A hot engine silencer has an open guard that keeps hands off, and this is one of its horizontal bars, running across the front and a short way round one corner. Take as datum the corner where the outer faces of the guard's front and side uprights would meet. The front uprights are 10 mm wide, centred 42.5 and 176.5 mm from it. The side upright is 14 mm wide, centred 22.5 mm from it, and the space behind its rear edge must stay open for the tailpipe. Bars are spaced 13 mm apart in height, and a 12 mm fingertip must not get through, even pushed with 10 N. The guard gets hot, wet and dirty. Make 600 a year.

Air has to pass and a finger must not. At 13 mm spacing, 3 mm wire leaves gaps of 10 mm, which stops a 12 mm fingertip.

Mild steel wire suits this: it bends cold, resistance welds to the uprights and takes heat-resistant paint. Strips of sheet would block more of the cooling air. One bend of 8 mm radius turns the corner, so there is no joint or sharp end where a hand is most likely to brush.

The long leg runs 3 mm past the far upright. The short leg ends flush with the side upright's rear edge, so it is welded over the full 14 mm and leaves the tailpipe's opening clear.

Between the front uprights the wire spans 134 mm. A 10 N push gives 335 N mm, or 126 MPa. A hard shove on a single wire will bend it.

The part in FreeCAD (millimetres):

```python
"""Cage front rib.

The datum corner of the uprights' outer faces lies at x = -190.5, y = 57.5. The front runs from it toward +x, the side toward +y; z is up, with the wire's centre line at 0.
"""

import FreeCAD as App
import Part
from FreeCAD import Vector

CAGE_WIRE = 3
CAGE_X = (-192, -6)
CAGE_Y = (56, 256)
CAGE_BEND = 8
TAILPIPE_AT = (110, 513)
CAGE_PORT_W = 46
CAGE_PORT_Y = [TAILPIPE_AT[0] + s * CAGE_PORT_W / 2 for s in (-1, 1)]

# The bend's centre
bend_x = CAGE_X[0] + CAGE_BEND
bend_y = CAGE_Y[0] + CAGE_BEND

front = Part.makeCylinder(CAGE_WIRE / 2, CAGE_X[1] - bend_x, Vector(bend_x, CAGE_Y[0], 0), Vector(1, 0, 0))
side = Part.makeCylinder(CAGE_WIRE / 2, CAGE_PORT_Y[0] - bend_y, Vector(CAGE_X[0], bend_y, 0), Vector(0, 1, 0))

section = Part.Face(Part.Wire(Part.makeCircle(CAGE_WIRE / 2, Vector(bend_x, CAGE_Y[0], 0), Vector(1, 0, 0))))
bend = section.revolve(Vector(bend_x, bend_y, 0), Vector(0, 0, -1), 90)

result = front.multiFuse([bend, side]).removeSplitter()
Part.show(result)
```
